Four of these stand on the back of each therapy glove, 80,000 a year, and hold the rear end of an air-driven bellows above the knuckle. The bellows' end fitting has a seat 5.2 mm square and 4.2 mm long between larger round shoulders, its axis 10 mm above the cloth; it must snap in by hand, come out again for an occasional change, and pushes along the axis with 13.7 N. Below lie 3 mm of cloth, curved across at about 16 mm radius, and a 1.5 mm backing plate with two 2.5 mm holes, 6 mm apart along the axis and countersunk to 4.5 mm on the far side, while a cord loops round the anchor 2.4 mm below the cloth's surface and pulls back with the same 13.7 N.

The anchor is a small bracket loaded at its top, so stiffness and a springy snap decide the material: moulded PA6.

A fork 4 mm long takes the square seat with 0.05 mm of play a side, and its arms stop the shoulders. Two hooks leave 4.4 mm between them, so each 1.4 mm arm springs 0.4 mm over about 5.4 mm of length. That is roughly 2.8% strain, which PA6 bears for an occasional change. The hooks are square underneath and don't let go to a plain pull: to take the fitting out, spread the arms by the same 0.4 mm each with a small tool at their tips, and lift.

The post is 4 x 4 mm. At its foot the thrust gives 13.7 x 8.2 / 10.7 = 10.5 MPa. The sole, 13 x 12 mm, is hollowed at 17 mm radius to sit on the curved cloth.

Two 2.4 mm studs pass through cloth and plate and are hot-staked flush in the countersinks, so nothing stands out toward the hand. The cord loops round one of them. Even as a free cantilever, that stud would see 24 MPa.

CAD program (build123d, mm):

```python
"""Root anchor, drawn with its studs staked. The origin is the middle of the fitting's seat, with X along its axis; the cloth's surface lies at z = -10."""

from build123d import *

CLOTH = 1.5  # each of the two layers
AXIS_H = 10  # of the bellows' end fitting above the cloth
SOLE_W, SOLE_L, SOLE_T, SOLE_R, SOLE_DRAFT, POST_W = 13, 12, 1.8, 17, 0.1, 4
STUD_D = 2.4
STUD_PITCH = 6
STUD_HEAD_D = 4.4
STUD_HEAD_H = 1
TAB_T = 1.5
FORK_L, FORK_WALL, FORK_PLAY, HOOK, HOOK_H, HOOK_PLAY = 4, 1.4, 0.05, 0.45, 1.5, 0.25
SEAT_W = 5.2
UP, DOWN = (Align.CENTER, Align.CENTER, Align.MIN), (Align.CENTER, Align.CENTER, Align.MAX)


def mirrored(points):
    return [(-x, d) for x, d in points[::-1]]


def sole_section(x):
    """Hollow underneath for the curved cloth, and drafted toward both ends."""
    less = SOLE_DRAFT * abs(x) / (SOLE_L / 2)
    with BuildSketch(Plane.YZ.offset(x), mode=Mode.PRIVATE) as section:
        with Locations((0, SOLE_T - less - AXIS_H)):
            Rectangle(SOLE_W - 2 * less, 2 * SOLE_T, align=(Align.CENTER, Align.MAX))
        with Locations((0, -AXIS_H - SOLE_R)):
            Circle(SOLE_R + less, mode=Mode.SUBTRACT)
    return section.sketch


def stud(length, staked):
    """A stud that hangs from its origin: with its flush head, or as moulded, longer by what the head takes."""
    r, head = STUD_D / 2, STUD_HEAD_D / 2
    spare = STUD_HEAD_H * ((head * head + head * r + r * r) / (3 * r * r) - 1)
    with BuildPart(mode=Mode.PRIVATE) as part:
        Cylinder(r, length + (0 if staked else spare), align=DOWN)
        if staked:
            with Locations((0, 0, -length)):
                Cone(head, r, STUD_HEAD_H, align=UP)
    return part.part


layers = 2
staked = True

inside, floor, ledge = SEAT_W / 2 + FORK_PLAY, -SEAT_W / 2, SEAT_W / 2 + HOOK_PLAY
with BuildPart() as anchor:
    loft([sole_section(x) for x in (-SOLE_L / 2, 0, SOLE_L / 2)], ruled=True)
    with BuildSketch(Plane.YZ) as fork:
        with Locations((0, ledge + HOOK_H)):
            Rectangle(2 * (inside + FORK_WALL), ledge + HOOK_H - floor + 1.5 * FORK_WALL, align=(Align.CENTER, Align.MAX))
        fillet(fork.vertices().group_by(Axis.Y)[0], 1.5 * FORK_WALL)
        fillet(fork.vertices().group_by(Axis.Y)[-1], FORK_WALL / 2)
        Rectangle(POST_W, AXIS_H - SOLE_T / 2, align=(Align.CENTER, Align.MAX))
        mouth = [(inside, floor), (inside, ledge), (inside - HOOK, ledge), (inside - HOOK, ledge + 0.3), (inside + 0.1, ledge + HOOK_H)]
        Polygon(*mouth, *mirrored(mouth), align=None, mode=Mode.SUBTRACT)
    extrude(amount=FORK_L / 2, both=True)
    with Locations((0, 0, SOLE_T / 2 - AXIS_H)), GridLocations(STUD_PITCH, 0, 2, 1):
        add(stud(SOLE_T / 2 + layers * CLOTH + TAB_T, staked))

result = anchor.part
```
